Two of these hold the fixed half of a magnetic catch above the rear edge of a sliding lid, in a damp reptile box of clear acrylic. Each fits a rear-wall groove 1 mm deep, 4.3 mm high and 128 mm long with 2 mm corner radii. It carries two nickel-plated discs, 5 mm across and 3 mm high, with upright axes 114 mm apart and 6.5 mm from the wall face. The lid slides 0.7 mm below the underside and may arrive bowed up by 2 mm, with a 1 mm chamfer on its own upper edge. Matching discs in the lid pull each of these down with about 4 N, and neither damp nor rubbing may reach them. A stacked box leaves 8 mm of height above the underside. The quantity is 4,000 a year.

The magnets are pulled downward, so I let the block's own material hold them. Each seat is cut from above and stops 0.6 mm short of the underside. The disc is drawn onto that floor, which also keeps the lid from rubbing its plating. Epoxy above the disc only seals it.

The seats are 5.2 mm across, a glue gap of 0.1 mm all round, and 3.4 mm deep. They lie midway across a 15 mm strip, which puts their axes 6.5 mm from the wall once 1 mm is in the groove. A length of 124 mm leaves 2.4 mm of acrylic beyond each seat.

A 1 mm chamfer on the lower front edge, with the lid's own and the 0.7 mm gap, lets in a lid bowed up by 2.7 mm.

The block is 4 mm extruded acrylic, laser cut; seats and chamfer are routed.

The model, in CadQuery:

```python
"""Magnet block."""

import cadquery as cq

SHEET = 4  # every made piece is cut from this extruded acrylic sheet, 3.8 to 4.2 thick (ISO 7823-2)
CHAMFER = 1  # on the lower front edge, leads a bowed lid in under the block
MAGNET_PITCH = 114
MAGNET_SEAT = 5.2  # takes a standard 5 x 3 disc with a glue gap
SEAT_FLOOR = 0.6  # the seats are blind at the rubbing faces: each disc is pulled onto its seat's floor
BLOCK_LENGTH, BLOCK_WIDTH = 124, 15
BLOCK_SEATS = [(-MAGNET_PITCH / 2, 0), (MAGNET_PITCH / 2, 0)]


block = (
    cq.Workplane("XY")
    .rect(BLOCK_LENGTH, BLOCK_WIDTH)
    .extrude(SHEET)
    .edges("<Y and <Z")
    .chamfer(CHAMFER)
    .faces(">Z")
    .workplane(origin=(0, 0, SHEET))
    .pushPoints(BLOCK_SEATS)
    .hole(MAGNET_SEAT, SHEET - SEAT_FLOOR)
)

result = block
```
